In each main joint of a robot arm, leads run through a hollow steel shaft with an 8.1 mm bore. A slot 4.4 mm wide lies open along one side of the shaft, so that it can be slid over the leads. Between the arm's link and the bearing cheek there is a 1 mm gap where rain could reach that slot.

Datum is the middle of the gap. The cheek's bearing covers the shaft from 1.5 to 6.5 mm on one side. On the other the link covers it, and there the lead turns out through the slot, 16 mm away. We fill the slot with silicone across the gap, and it must not touch the leads. They are up to 3 mm thick, carry a 6.5 mm plug, and twist as the joint turns through about 185 degrees. 800 a year.

All this needs is a sleeve between silicone and leads, so I cut it from nylon tube, 8 mm outside with a 0.5 mm wall. It slides into the 8.1 mm bore and closes the slot from inside, like a floor for the sealant to lie on. The 7 mm bore lets the 6.5 mm plug through, and then leaves a 3 mm lead plenty of room to twist. Nylon is smooth and won't chafe the lead's jacket.

The length is 13 mm: 5.5 mm from the middle of the gap toward the cheek, which ends under the bearing, and 7.5 mm into the link. Both ends of the silicone are then covered by other parts. A longer liner would crowd the place where the lead bends out through the slot.

CAD program (CadQuery, mm):

```python
"""Shaft liner, with z along the shaft. The middle of the gap lies at z = -52.5, and the cheek is toward -z."""

import cadquery as cq

LINER_D = 8
LINER_WALL = 0.5
LINER_X = (-58, -45)


def ring(bore, d, start, end):
    return (
        cq.Workplane("XY", origin=(0, 0, start))
        .circle(d / 2)
        .circle(bore / 2)
        .extrude(end - start)
    )


def make_shaft_liner():  # the leads twist freely in it
    return ring(LINER_D - 2 * LINER_WALL, LINER_D, *LINER_X)


result = make_shaft_liner()
```
